Your part is the front half of a two-piece piston in a 20 mm bore air cylinder, 5,000 a year. Datum: its face on the piston rod's 9.8 mm shoulder, z towards the nut.

- A 5.97 mm stud passes through; a 6 × 1 O-ring seals on it at the shoulder.
- A 20 × 14 × 2.25 two-way seal runs in the bore at up to 10 bar.
- The rear half bears on your part at z = 6.7, outside a mouth 6.6 mm wide. The nut clamps both with 4.2 kN.
- A magnet 16 × 10 × 1.5 and a guide ring fill z = 5.0 to 6.7 and need a flat face at 5.0. The magnet must be centred and must not carry the clamp.
- At the stop a cushion ring, 13 to 16.3 mm in diameter, meets z = 0 with up to 1.6 kN. The cover's metal, outside 16.4 mm, then lies at z = −0.2 and must stay clear for 1.1 mm more.

The core is turned from 6061-T6, which is light and doesn't disturb the magnet's field. All sealing faces come from the first chucking.

A 15.8 mm boss meets the cushion. The rim starts 0.9 mm behind it, so rim and cover are 1.1 mm apart at first touch. The rim is 19.5 mm, 0.25 mm clear of the bore all round.

The seal's groove is 14 mm at its root and 2.5 mm wide, between 0.8 mm lands that end at z = 5.0. Its corners have a 0.4 mm radius, since the blow passes inside them.

A 9.8 mm hub runs on to z = 6.7. It centres the magnet and carries the nut's load past it: about 4,200 / 32 mm² = 130 MPa. The small O-ring lies in a 7.56 mm recess, 1.3 mm deep, squeezed by about 20 percent. Its lead-in is steep, so the rod's shoulder keeps about 28 mm².

The part in build123d (millimetres):

```python
"""Piston core. z = 0 lies on the rod's shoulder; the hub for the magnet points to +z."""

from build123d import *

BORE = 20
LEAD_IN = 0.3
BREAK = 0.1  # on the boss's edge, and the flare at the mouth of the O-ring's recess
CORD = 1  # of all O-rings
GLAND_DEPTH = 0.78 * CORD
GLAND_W = 1.3 * CORD
BOSS_D = 15.8  # a solid boss on each side of the piston enters the cushion's seat and takes the blow
CORE_BOSS_L = 0.9
PISTON_D = 19.5
PISTON_LAND = 0.8  # on each side of the seal
PISTON_GROOVE_D = 14
PISTON_GROOVE_W = 2.5
PISTON_GROOVE_R = 0.4
PISTON_GROOVE_Z = CORE_BOSS_L + PISTON_LAND
MAGNET_ID = 10
MAGNET_T = 1.5
MAGNET_PLAY = 0.2  # on each diameter and on the thickness
CORE_RIM_L = PISTON_GROOVE_Z + PISTON_GROOVE_W + PISTON_LAND
CORE_L = CORE_RIM_L + MAGNET_T + MAGNET_PLAY
ROD_THREAD = 6  # nominal size of the rod's stud; the bore for it is plain
ROD_GLAND_D = ROD_THREAD + 2 * GLAND_DEPTH  # in the piston's core
UP = (Align.CENTER, Align.CENTER, Align.MIN)


def half_section(*points):
    """The half section of a round piece through (diameter, z) points."""
    with BuildSketch(Plane.XZ) as section:
        with BuildLine():
            Polyline(*[(d / 2, z) for d, z in points], close=True)
        make_face()
    return section.sketch


def rims(part, d, z):
    """The circular edges of that diameter at that height."""
    return part.edges().filter_by(GeomType.CIRCLE).filter_by(lambda e: abs(2 * e.radius - d) < 1e-3 and abs(e.arc_center.Z - z) < 1e-3)


hub_d, wall = MAGNET_ID - MAGNET_PLAY, PISTON_GROOVE_Z + PISTON_GROOVE_W
with BuildPart() as core:
    Cylinder(BOSS_D / 2, CORE_BOSS_L, align=UP)
    with Locations((0, 0, CORE_BOSS_L)):
        Cylinder(PISTON_D / 2, CORE_RIM_L - CORE_BOSS_L, align=UP)
    Cylinder(hub_d / 2, CORE_L, align=UP)
    revolve(half_section((PISTON_GROOVE_D, PISTON_GROOVE_Z), (BORE, PISTON_GROOVE_Z), (BORE, wall), (PISTON_GROOVE_D, wall)), axis=Axis.Z, mode=Mode.SUBTRACT)
    fillet(rims(core, PISTON_GROOVE_D, PISTON_GROOVE_Z) + rims(core, PISTON_GROOVE_D, wall), PISTON_GROOVE_R)
    Cylinder(ROD_THREAD / 2, CORE_L, align=UP, mode=Mode.SUBTRACT)
    Cylinder(ROD_GLAND_D / 2, GLAND_W, align=UP, mode=Mode.SUBTRACT)
    Cone(ROD_GLAND_D / 2 + BREAK, ROD_GLAND_D / 2, LEAD_IN, align=UP, mode=Mode.SUBTRACT)  # a steep lead-in leaves 28 mm2 for the rod's shoulder
    chamfer(rims(core, PISTON_D, CORE_BOSS_L) + rims(core, hub_d, CORE_L), LEAD_IN)
    chamfer(rims(core, BOSS_D, 0), BREAK)

result = core.part
```
